Fingers must not be drawn in where a toothed belt runs onto its pulley. The pulley sits on top of a beam in a sunny greenhouse, with students working beside it.

From the pulley's axis, with x along the belt: the pulley is 64 mm in diameter and 45 wide, with 70 mm flanges. The belt is 40 wide. Its runs lie at 32 mm above and below the axis, with teeth 1.2 mm deep on the inside and a 1.5 mm back outside. The beam's top is 41.5 mm below the axis and can be tapped 7 mm deep. The bearing supports beside the pulley reach to x = 38. At the end of its stroke the belt clamp comes to x = 49, between 15 and 34 mm above the axis. A hit at full speed and force then squeezes the carriage's buffer by about 8 mm, which takes the clamp on to x = 41.

There is no load but a hand leaning on it. Each machine has two pulleys; 80 pieces a year.

The danger is the wedge between belt and pulley, inside the loop, so the guard fills that space. Its body is 58 mm high, which leaves 1.8 mm to the belt's teeth. It is hollowed to a radius of 37 mm, 2 mm clear of the flanges and 5 mm off the pulley's face. The two horns that this leaves reach back to x = 26, into the wedges. The body ends at x = 44, 5 mm short of the clamp. At the clamp's height that is too little: a hard hit on the carriage's buffer would drive the clamp 3 mm into the guard and could crack it. From 13 mm above the axis upward, the body is therefore cut back to x = 39. That clears the clamp by 2 mm even then, and leaves a wall of 4 mm.

The lower run is in the way of any support from the beam. The foot therefore straddles it: 64 mm wide, with a 44 mm tunnel for the 40 mm belt. It starts at x = 39, just past the bearing supports, and takes an M5 screw on each side.

This shape would need a costly mould for 80 a year, so it is printed, standing on its feet with support under the horns. ASA stands the sun.

CAD program (OpenSCAD, mm):

```openscad
// Nip guard.
// Fills the wedges where the belt runs onto a pulley, to less than a finger.

$fn = 96;
eps = 0.01;

CLEAR_5 = 5.5;
BEAM_H = 108;
PULLEY_Z = 95.5;
BELT_W = 40;
PULLEY_D = 64;
PULLEY_W = 45;

// from the pulley's axis
NIP_GAP = 5;
NIP_X = [26, 44];
NIP_FOOT = [[39, 57], 64, 24];
NIP_SCREWS = [[50, -27], [50, 27]];
NIP_STEP = [39, 13];  // x and height of the step that clears the belt clamp, even with the carriage's buffer squeezed

foot_x = NIP_FOOT[0];
foot_w = NIP_FOOT[1];
foot_h = NIP_FOOT[2];
base = BEAM_H / 2 - PULLEY_Z;
reach = PULLEY_D / 2 - 3;

module block(x, y, z) {
    translate([x[0], y[0], z[0]])
        cube([x[1] - x[0], y[1] - y[0], z[1] - z[0]]);
}

module wedge_profile() {
    difference() {
        translate([NIP_X[0], -reach])
            square([NIP_X[1] - NIP_X[0], 2 * reach]);
        circle(d = PULLEY_D + 2 * NIP_GAP, $fn = 192);
        translate(NIP_STEP)
            square([NIP_X[1] - NIP_STEP[0] + eps, reach - NIP_STEP[1] + eps]);
    }
}

module nip_guard() {
    difference() {
        union() {
            rotate([90, 0, 0])
                linear_extrude(PULLEY_W, center = true)
                    wedge_profile();
            block(foot_x, [-foot_w / 2, foot_w / 2], [base, base + foot_h]);
        }
        block([foot_x[0] - eps, foot_x[1] + eps],
              [-BELT_W / 2 - 2, BELT_W / 2 + 2],
              [base - eps, -reach]);
        for (p = NIP_SCREWS)
            translate([p[0], p[1], base - eps])
                cylinder(d = CLEAR_5, h = foot_h + 2 * eps);
    }
}

nip_guard();
```
